The position sensor of a servomotor sits in a removable module at the rear, and this is the module's shell. Datum: joint with the motor at z = 0, z rearward, y up, angles from +x.

- Motor side: bore 72 mm, 5.8 deep; M4 threads on an 80 circle at 40°, 140°, 220° and 320°; a 4 mm pin at 116° stands 8 proud and must set the angle.
- Sensor carrier: plate of 66 mm, rear face at z = 7.52, three M3 screws on a 56 circle at 30°, 150° and 265°, reaching 6.5 in.
- Behind it stands a board of 59 mm, whose screws end at z = 36.5. Its edge has three notches of 6 mm radius, centred on a 57 circle at 30°, 150° and 265°, which leave room for supports behind the carrier's screws.
- Signal connector: 28 square, seat at y = 52.5, x = -7.7, z = 27.7; opening 17, M3 holes on a 22.6 square.
- At most 50 mm long behind the joint.
- Sealed against water jets, yet removable at the machine after years. About 100 °C inside.
- 20,000 a year.

A deep cup with a side opening suits die casting in A380, with a slide that forms the bore of the connector's tower. The cup is 42 mm long behind the joint, with a 3 mm floor at z = 39, so the board's screws keep 2.5 mm of air.

The spigot is turned to 71.97 mm, which centres the housing within 0.03 mm of play. Its groove leaves 1.25 mm to the bore and squeezes a 1.5 mm O-ring by about 17%. In the same holding the lathe bores the carrier's seat to 66.1 mm, so seat and spigot run true to each other. Three posts grow from the wall to z = 7.52 and take the carrier's M3 screws.

The pin's hole is 4.1 mm, with a chamfer that finds the pin. The M4 screws sit on seats sunk to z = 4, with flutes in the cup's side for the driver.

An old O-ring sticks, so two notches at 65° and 245°, 1.2 mm deep, let a screwdriver lever the module off without marking the joint.

CAD program (build123d, mm):

```python
"""Encoder housing."""

from functools import cache
from math import cos, radians, sin, tan
from build123d import *

SIDE = 96
ENCODER_AT = 138
END_AT = 180
DRAFT, CORE_DRAFT, STOCK, CAST_R = 1.2, 3, 0.5, 0.8  # die-cast outsides, cores, machining stock, inside corners
LEAD_IN = 0.5
REGISTER_PLAY = 0.03
COLLAR_D = 88.5
CUP_L, CUP_FLANGE_T, CUP_D, CUP_END_D, CUP_FLOOR_T = END_AT - ENCODER_AT, 6, 76, 71, 3
CUP_PCD, CUP_ANGLES, FLUTE_ANGLES = 80, (40, 140, 220, 320), (4, 176)
FLUTE_R = 4.2
FLUTE_END_R = 6.5
M4_CLEAR = 4.5
CUP_SEAT_Z = 4
TOWER_TOP, TOWER_ROOT_W, LEDGE_D = 52.5, 30.4, 90
LEDGE_DRAFT = 3  # the die's halves shut on each other along the ledge's flanks
CUP_SPIGOT_D, CUP_SPIGOT_H, CUP_ROOM_D, CUP_ROOM_END_D = 72, 5, 65.5, 62
CORD_GROOVE_W = 2
CUP_GROOVE_DEPTH = 1.25
CUP_GROOVE_Z = -3.5
INDEX_ANGLE = 116
INDEX_PROUD = 8
INDEX_HOLE = 4.1
PRY_ANGLES, PRY_W, PRY_DEPTH, PRY_FOOT = (65, 245), 6.35, 1.2, 41  # notches to lever the module off
CARRIER_Z, CARRIER_D, CARRIER_T, CARRIER_PLAY, CARRIER_PCD, CARRIER_ANGLES = 6, 66, 1.52, 0.1, 56, (30, 150, 265)
BOSS_D = 7
POST_DRILLED = 9
POST_THREAD = 7.5
SIGNAL_AT = 165.7
SIGNAL_Y = -7.7
BASE_W = 28
BASE_HOLES = 22.6
OPENING_D = 17


def polar(r, angle):
    return (r * cos(radians(angle)), r * sin(radians(angle)))


def circle_of(pcd, angles):
    return [polar(pcd / 2, a) for a in angles]


def base_holes(u, v):
    return [(u + a * BASE_HOLES / 2, v + b * BASE_HOLES / 2) for a, b in ((-1, -1), (1, -1), (1, 1), (-1, 1))]


CUP_XY = circle_of(CUP_PCD, CUP_ANGLES)
CARRIER_XY = circle_of(CARRIER_PCD, CARRIER_ANGLES)
INDEX_XY = polar(CUP_PCD / 2, INDEX_ANGLE)
SIGNAL_XZ = (SIGNAL_Y, SIGNAL_AT - ENCODER_AT)
UP = (Align.CENTER, Align.CENTER, Align.MIN)


def level(z, way=1):
    """A plane across the piece, facing up z or down it; y stays y."""
    return Plane((0, 0, z), x_dir=(way, 0, 0), z_dir=(0, 0, way))


def roof(y):
    """A plane on top of a housing; its second coordinate is the piece's -z."""
    return Plane((0, y, 0), x_dir=(1, 0, 0), z_dir=(0, 1, 0))


def turned(points, radius=0, corners=()):
    """A solid of revolution through (r, z), with the listed corners rounded."""
    with BuildPart(mode=Mode.PRIVATE) as body:
        with BuildSketch(Plane.XZ) as section:
            with BuildLine():
                Polyline(*points, close=True)
            make_face()
            if corners:
                fillet([section.vertices().sort_by_distance((*points[k], 0))[0] for k in corners], radius)
        revolve(axis=Axis.Z)
    return body.part


def pins(places, d, start, end, draft=CORE_DRAFT, tip_r=0):
    """Tapered pins or holes along z, d across at start."""
    tip = d / 2 - abs(end - start) * tan(radians(draft))
    return [Pos(x, y) * turned([(0, start), (d / 2, start), (tip, end), (0, end)], tip_r, (2,) if tip_r else ()) for x, y in places]


def drilled(places, d, start, end, thread=0, thread_end=0):
    """Drilled holes along z with a 140 degree point, tapped from start to thread_end."""
    point = end + (d / 2) * tan(radians(20)) * (1 if end > start else -1)
    mouth = [(thread / 2, start), (thread / 2, thread_end), (d / 2, thread_end)] if thread else [(d / 2, start)]
    return [Pos(x, y) * turned([(0, start), *mouth, (d / 2, end), (0, point)]) for x, y in places]


def outside_cut(profile, z):
    """What the lathe takes off beyond an outside profile, out to z."""
    return turned([*profile, (profile[-1][0], z), (profile[0][0], z)])


def inside_cut(profile, z):
    """What the lathe takes out of a bore whose mouth lies toward z."""
    return turned([*profile, (0, profile[-1][1]), (0, z), (profile[0][0], z)])


TOWER_FRONT, CUP_FLOOR = SIGNAL_XZ[1] - BASE_W / 2, CUP_L - CUP_FLOOR_T


def cup_room():
    return turned([(0, -CUP_SPIGOT_H - STOCK), (CUP_ROOM_D / 2, -CUP_SPIGOT_H - STOCK), (CUP_ROOM_END_D / 2, CUP_FLOOR), (0, CUP_FLOOR)], 1.5, (2,))


def tower_core():
    return roof(TOWER_TOP + 1).location * pins([(SIGNAL_Y, -SIGNAL_XZ[1])], OPENING_D + 0.5, 0, -26, 2.5)[0]


def tower_plan():
    ledge = TOWER_FRONT + STOCK
    flare = ledge * (tan(radians(LEDGE_DRAFT)) - tan(radians(DRAFT)))
    with BuildSketch(mode=Mode.PRIVATE) as plan:
        with Locations((SIGNAL_Y, STOCK)):
            Trapezoid(TOWER_ROOT_W, ledge + BASE_W + 0.1, 90 - DRAFT, rotation=180, align=(Align.CENTER, Align.MIN))
            Trapezoid(TOWER_ROOT_W + 2 * flare, ledge, 90 - LEDGE_DRAFT, rotation=180, align=(Align.CENTER, Align.MIN))
        fillet(plan.vertices().group_by(Axis.Y)[0], 2)
    return plan.sketch


@cache
def cast_encoder_housing():
    nose = -CUP_SPIGOT_H - STOCK
    with BuildPart() as casting:
        add(turned([(0, nose), (CUP_SPIGOT_D / 2 + 0.4, nose), (CUP_SPIGOT_D / 2 + 0.7, -STOCK), (COLLAR_D / 2 + 0.2, -STOCK), (COLLAR_D / 2 - 0.05, CUP_FLANGE_T),
                    (CUP_D / 2, CUP_FLANGE_T), (CUP_END_D / 2, CUP_L), (0, CUP_L)], 1.2, (5, 6)))
        for a in (*CUP_ANGLES, *FLUTE_ANGLES):
            add(Pos(*polar(CUP_PCD / 2, a)) * turned([(0, CUP_FLANGE_T), (FLUTE_R, CUP_FLANGE_T), (FLUTE_END_R, CUP_L + 1), (0, CUP_L + 1)]), mode=Mode.SUBTRACT)
        with BuildSketch(level(CUP_FLANGE_T + 0.5, -1)):  # seats for the screws
            for a in CUP_ANGLES:
                with Locations(polar(CUP_PCD / 2 + 3, a)):
                    SlotCenterToCenter(6, 2 * FLUTE_R - 0.2, rotation=a)
        extrude(amount=CUP_FLANGE_T + 0.5 - CUP_SEAT_Z, taper=CORE_DRAFT, mode=Mode.SUBTRACT)
        # Tower for the signal connector, and the ledge in front of it
        with BuildPart():
            with BuildSketch(roof(TOWER_TOP + STOCK)):
                add(tower_plan())
            extrude(amount=-30)
            add(turned([(COLLAR_D / 2 + 0.3, -1), (SIDE, -1), (SIDE, TOWER_FRONT), (LEDGE_D / 2, TOWER_FRONT)]), mode=Mode.SUBTRACT)
        # Room, and posts for the carrier
        with BuildPart(mode=Mode.SUBTRACT):
            add(cup_room())
            with BuildSketch(level(CUP_FLOOR, -1)):
                for a in (180 - a for a in CARRIER_ANGLES):  # seen from the floor
                    with Locations(polar(CARRIER_PCD / 2 + 4, a)):
                        SlotCenterToCenter(8, BOSS_D + 1.8, rotation=a)
            extrude(amount=CUP_FLOOR - CARRIER_Z - CARRIER_T + STOCK, taper=1.8, mode=Mode.SUBTRACT)
        add(tower_core(), mode=Mode.SUBTRACT)
        with BuildPart(mode=Mode.SUBTRACT) as hollow:  # in the ledge
            with BuildSketch(level(-STOCK)):
                SlotArc(CenterArc((0, 0), CUP_PCD / 2 - 0.3, 86, 21), 4.6)
            extrude(amount=TOWER_FRONT + 2.5, taper=2.5)
            fillet(hollow.edges().group_by(Axis.Z)[-1], CAST_R)
        add(pins([INDEX_XY], INDEX_HOLE - 0.4, -STOCK, TOWER_FRONT + 2, 1.5, CAST_R), mode=Mode.SUBTRACT)
    return casting.part


CUP_SPIGOT = [(CUP_ROOM_D / 2 - 1, -CUP_SPIGOT_H), ((CUP_SPIGOT_D - REGISTER_PLAY) / 2 - LEAD_IN, -CUP_SPIGOT_H), ((CUP_SPIGOT_D - REGISTER_PLAY) / 2, LEAD_IN - CUP_SPIGOT_H),
              ((CUP_SPIGOT_D - REGISTER_PLAY) / 2, 0), (COLLAR_D / 2 + 2, 0)]
CUP_SEAT_R = (CARRIER_D + CARRIER_PLAY) / 2
CUP_SEAT = [(CUP_SEAT_R + LEAD_IN, -CUP_SPIGOT_H - 0.2), (CUP_SEAT_R, 0.3 - CUP_SPIGOT_H), (CUP_SEAT_R, CARRIER_Z + CARRIER_T), (CARRIER_PCD / 2 - 5, CARRIER_Z + CARRIER_T)]
CUP_GROOVE_D = CUP_SPIGOT_D - 2 * CUP_GROOVE_DEPTH

x, z = SIGNAL_XZ
with BuildPart() as housing:
    add(cast_encoder_housing())
    add([outside_cut(CUP_SPIGOT, -7), inside_cut(CUP_SEAT, -7)], mode=Mode.SUBTRACT)
    with BuildSketch(level(CUP_GROOVE_Z)):
        Circle(CUP_SPIGOT_D / 2 + 1)
        Circle(CUP_GROOVE_D / 2, mode=Mode.SUBTRACT)
    extrude(amount=CORD_GROOVE_W, mode=Mode.SUBTRACT)
    add(drilled(CUP_XY, M4_CLEAR, 0, CUP_SEAT_Z + 0.3), mode=Mode.SUBTRACT)
    add(drilled([INDEX_XY], INDEX_HOLE, 0, INDEX_PROUD + 1), mode=Mode.SUBTRACT)
    with Locations(INDEX_XY):
        Cone(INDEX_HOLE / 2 + LEAD_IN, INDEX_HOLE / 2, LEAD_IN, align=UP, mode=Mode.SUBTRACT)
    with BuildSketch():
        for a in PRY_ANGLES:
            with Locations(polar(PRY_FOOT + PRY_W, a)):
                SlotOverall(2 * PRY_W, PRY_W, rotation=a)
    extrude(amount=PRY_DEPTH, mode=Mode.SUBTRACT)
    seat = CARRIER_Z + CARRIER_T
    add(drilled(CARRIER_XY, 2.5, seat, seat + POST_DRILLED, 3, seat + POST_THREAD), mode=Mode.SUBTRACT)
    with Locations(roof(TOWER_TOP)):
        Box(SIDE, 3 * SIDE, 3, align=UP, mode=Mode.SUBTRACT)
    add([roof(TOWER_TOP).location * hole for hole in drilled(base_holes(x, -z), 2.5, 0, -POST_DRILLED, 3, -POST_THREAD)], mode=Mode.SUBTRACT)

result = housing.part
```
